- Covers the point on top of a robot's forearm where motor and resolver leads branch out.
- Datum: the centre of a flat pad, 210 x 124 mm, with a 60 mm opening in its middle. M6 threads lie at ±78 mm along the arm and ±26 mm across. A rubber gasket 3 mm thick goes between, and is pressed to 2.4.
- Inside hangs a distributor block, 100 x 32 x 42 mm, held by two M4 screws, 10 and 40 mm from its middle toward the hand.
- A shaft bracket hangs through the opening. Its head lies on the middle of the pad, inside the box: 20 mm along the arm, 88 across and 10 high. Its two M6 screws, 37 mm to either side, stand up to 16 mm above the pad.
- A hose holder of 10 mm plate passes over the box and its rear screws, and is bolted on after it. Its underside is 57 mm above the pad at the rear of the roof, and rises by 5 degrees toward the hand.
- Leads on the right: one bundle of 28 mm and one cable of 11. On the left: a group of 13 + 11 + 11 and a group of three 8s. Two more go down through the opening.
- Bought cable glands seal them: M20 for the single cable, M40 for the others. An M40 gland is 46 mm across flats.
- 400 V inside; dust and spray outside, IP54.
- 400 a year.

With 400 V inside, I want metal that can be earthed. The box is 2 mm DC01 sheet, laser-cut and folded, with its corners welded tight against spray. It needs no tool of its own.

The glands size it. On each long side two stand 56 mm apart; an M40 hexagon is 53 mm over its corners, so a spanner-tight pair keeps 3 mm between them. With 130 mm of length they also clear the end walls. Their centres are 25 mm up, and 54 mm of height leaves room for the nuts below the roof. Glands and nuts of M40 are set with a flat downward: a corner there would reach 1.6 mm past the wall's edge, into the gasket. On the pressed gasket the roof is 56.4 mm above the pad, just under the hose holder, so the box can't be taller.

At 96 mm wide, there are 30 mm on each side of the distributor: up to 14 for the gland threads, and the rest for the leads between. It hangs from the roof, so it lifts off with the cover, once the hose holder is unbolted. The bracket's head keeps 2 mm to each side wall, and 2.4 to the distributor above it.

Flanges of 26 mm at the two ends take the four M6. The side walls press on the gasket with their edges. A 4.5 mm hole in the roof is for an earth stud.

The model, in CadQuery:

```python
"""Arm box.

The origin is the middle of its open underside, at the walls' lower edge: 2.4 mm above the pad, on the pressed gasket.
X runs along the arm toward the hand, Y to the left, Z up.
"""

import cadquery as cq

CLEARANCE = {4: 4.5, 6: 6.6}
ARM_BOX = (130, 96, 54)
SHEET = 2
SHEET_R = 2
BOX_FLANGE = 26
CORNER_GAP = 0.2  # root gap at the corners of each cover, which are welded shut up to the roof
CABLE_GLANDS = {"11": 20, "28": 40, "3x8": 40, "3 way": 40}  # thread
ARM_BOX_STUD = (55, 30)
ARM_BOX_GLANDS = {"11": (-1, -28), "28": (-1, 28), "3 way": (1, -28), "3x8": (1, 28)}  # side, x
DISTRIBUTOR_SCREWS = ((10, 0), (40, 0))
ARM_BOX_GLAND_Z = 25


def roof(length, width, height):
    """The upper half of a cover, bent down at both ends of its length."""
    inner, outer = SHEET_R, SHEET_R + SHEET
    centered = (True, True, False)
    outside = cq.Workplane("XY", origin=(0, 0, height / 2)).box(length, width, height / 2, centered=centered)
    inside = cq.Workplane("XY", origin=(0, 0, height / 2)).box(length - 2 * SHEET, width, height / 2 - SHEET, centered=centered)
    return outside.edges("|Y and >Z").fillet(outer).cut(inside.edges("|Y and >Z").fillet(inner))


def tray(length, width, height):
    """A folded cover, open toward -z, with a screw flange at each end; its side walls lap the end walls, and are welded to them."""
    outer = SHEET_R + SHEET
    end, side = length / 2, width / 2
    gap = 2 * (outer + CORNER_GAP)
    foot = (
        cq.Workplane("XZ")
        .moveTo(end - SHEET, height - outer)
        .lineTo(end - SHEET, outer)
        .tangentArcPoint((end - SHEET + outer, 0), relative=False)
        .lineTo(end + BOX_FLANGE, 0)
        .lineTo(end + BOX_FLANGE, SHEET)
        .lineTo(end + SHEET_R, SHEET)
        .tangentArcPoint((end, SHEET + SHEET_R), relative=False)
        .lineTo(end, height - outer)
        .close()
        .extrude(side - SHEET - CORNER_GAP, both=True)
    )
    wall = cq.Workplane("XY").box(length, SHEET, height - outer, centered=(True, True, False))
    return (
        roof(length, width - gap, height)
        .union(roof(width, length - gap, height).rotate((0, 0, 0), (0, 0, 1), 90))
        .union(foot)
        .union(foot.mirror("YZ"))
        .union(wall.translate((0, side - SHEET / 2, 0)))
        .union(wall.translate((0, SHEET / 2 - side, 0)))
    )


def drills(points, d):
    return cq.Workplane("XY", origin=(0, 0, -1)).pushPoints(points).circle(d / 2).extrude(ARM_BOX[2] + 2)


def gland_hole(kind):
    return CABLE_GLANDS[kind] + 0.5


part = tray(*ARM_BOX)
flange_screws = cq.Workplane("XY").rarray(ARM_BOX[0] + 26, 52, 2, 2)
part = part.cut(flange_screws.circle(CLEARANCE[6] / 2).extrude(2 * SHEET))
part = part.cut(drills([*DISTRIBUTOR_SCREWS, ARM_BOX_STUD], CLEARANCE[4]))
for kind, (way, x) in ARM_BOX_GLANDS.items():
    spot = cq.Workplane("XZ", origin=(x, way * (ARM_BOX[1] / 2 - SHEET), ARM_BOX_GLAND_Z))
    part = part.cut(spot.circle(gland_hole(kind) / 2).extrude(-way * SHEET))

result = part
```
